- A ring round the plastic shin of an artificial leg, just under the knee. Two side straps swivel outside it.
- The shin is round there, with a radius of 49.5 mm at mid height, which grows by 0.06 mm for each millimetre upward.
- Two 4 mm studs come out of the shin on opposite sides, left and right, and pass through ring and straps. Each strap pulls up with 75 N.
- A second, 1 mm ply is sewn over the ring from outside. Its own joint lies 140 degrees from the middle of the back.
- Sweat, rain and mud reach it.
- 16,000 a year.

The ring must keep the straps off the hard plastic, and give a little, because the shin widens upward. Leather suits both. The strip is 2 mm thick and 18 mm wide, cut flat and wrapped on, about 317 mm long at mid thickness.

Its inner radius is 49.5 mm, as the shin's at mid height. At the upper edge, 9 mm higher, the shin is 0.5 mm larger in radius, and the leather stretches over that.

The ends butt behind the calf, with a gap of about 0.4 mm. That is a quarter turn from both studs and well away from the outer ply's joint, so sewing the two together makes a closed ring. The stud holes are 4.2 mm and leave 6.9 mm of leather above and below.

CAD program (CadQuery, mm):

```python
"""Band lining."""

import cadquery as cq

BAND_R = 49.5
BAND_WIDTH = 18
LINING = (0, 2, 0)
BAND_WRAP = 359.5  # each ply's ends butt, and are stitched to the other ply, which runs through: together they are a closed ring
RIVET_HOLE = 4.2


def band_ply(lift, thickness, margin):
    """It begins at its seam."""
    ply = (
        cq.Workplane("XZ")
        .moveTo(BAND_R + lift + thickness / 2, 0)
        .rect(thickness, BAND_WIDTH - 2 * margin)
        .revolve(BAND_WRAP, (0, 0, 0), (0, 1, 0))
    )
    rivet_holes = cq.Workplane("XZ").circle(RIVET_HOLE / 2).extrude(2 * BAND_R, both=True)
    return ply.cut(rivet_holes)


result = band_ply(*LINING)
```
